Two short conveyor belts, each 300 mm wide and 3 mm thick, bring cases into the cell. Each is driven by a drum, and this is its shell. Measured from the drum's axis, the sliding bed that carries the belt lies 35 mm up, and the belt must leave the drum level with it. The side cheeks are 312 mm apart inside. Two steel discs, welded to a 20 mm shaft, will be welded into the shell near its ends.

The drive gives 24 N m at its peak and turns at 90 rpm. The belt has no guide strip and the cheeks must not rub its edges, so the drum itself has to keep it in the middle. Expect cardboard dust. The yearly need is 60.

A level belt means a 70 mm drum, and standard tube with a 3 mm wall comes in that size. I saw it to 306 mm, which leaves 3 mm to each cheek and carries the belt's full width.

A belt climbs to the largest diameter, so the drum is crowned. The middle 106 mm stay cylindrical, and each end tapers over 100 mm to 69 mm. That takes 0.5 mm off the wall at the ends, where 2.5 mm remain. Two straight tapers are easier to turn than a curve.

The steel is S235, because the discs are welded in; it is zinc plated afterwards. The 64 mm bore stays as drawn, and the discs are cut to suit it. At 24 N m the belt pulls with 24 / 0.035 = 690 N, a light load for this tube.

The model, in CadQuery:

```python
"""Drum tube. Crowned, so that the belt runs to its middle."""

import cadquery as cq

DRUM_D = 70
DRUM_WALL = 3
DRUM_L = 306
CROWN, CROWN_L = 1, 100  # each end of a drum tapers by so much in diameter


def turned(*profile):
    """A solid of revolution about z from (diameter, z) points."""
    return (
        cq.Workplane("XZ")
        .polyline([(d / 2, z) for d, z in profile])
        .close()
        .revolve(360, (0, 0), (0, 1))
    )


side = [(DRUM_D - 2 * DRUM_WALL, DRUM_L / 2), (DRUM_D - CROWN, DRUM_L / 2), (DRUM_D, DRUM_L / 2 - CROWN_L)]
tube = turned(*side, *((d, -z) for d, z in side[::-1]))

result = tube
```
